A robot's wrist tilts on a crossed roller bearing in an aluminium housing. When the housing warms up, its 0.04 mm grip on the bearing's outer ring vanishes, and the ring could creep or walk out. This part must hold it.

- Bearing: 140 mm outside. Its outer ring rests on a shoulder at the bottom of the housing's bore. Everything within 120 mm diameter turns.
- The housing's flat face surrounds the bearing out to 168 mm diameter and lies 0.1 mm lower than the bearing's ring. It can be machined as you like.
- Axial load: up to 4 kN, both ways.
- A gear passes 6 mm above the bearing's face. Its tips run on a 96 mm radius about a point 156 mm from the bearing's axis.
- The space is filled with gear oil.
- One per robot, 1,000 a year.

The grip is lost at 0.04 / (140 × 11 × 10⁻⁶) = 26 K of warming, so the ring needs a hold that doesn't depend on the bore. A flat ring screwed over the joint does it. As the bearing stands 0.1 mm proud, the screws spring the ring down onto it and it stays nipped.

It is cut from 4 mm S235 sheet, 128 mm inside and 164 mm outside. That covers 6 mm of the bearing's outer ring and keeps 4 mm from the turning part. The thickness leaves 2 mm under the gear.

M4 screws sit on a 151 mm circle, close to the bearing so that the lever is short. At 4 kN each pitch sees about 400 N × 8.5 mm / 105 mm³ = 32 MPa. Twelve would fit evenly, but their heads reach 8 mm, and two would strike the gear. I leave those out, so ten remain, and the ring is softer and more highly stressed on that side.

The model, in CadQuery:

```python
"""Clamp ring."""

import cadquery as cq

CLEARANCE = {3: 3.4, 4: 4.5, 5: 5.5, 6: 6.6, 8: 9, 10: 11, 12: 13.5, 16: 17.5}
CLAMP_RING = (128, 164, 4)
CLAMP_CIRCLE = 151


def make_bearing_clamp(inner, outer, thickness):
    return (
        cq.Workplane("XY")
        .circle(outer / 2)
        .circle(inner / 2)
        .extrude(thickness)
        .faces(">Z")
        .workplane(origin=(0, 0, thickness))
        .polarArray(CLAMP_CIRCLE / 2, 45, 30, 10, fill=False)  # the gear lies toward +x, so the two at 15 degrees on each side of it are left out
        .hole(CLEARANCE[4])
    )


result = make_bearing_clamp(*CLAMP_RING)
```
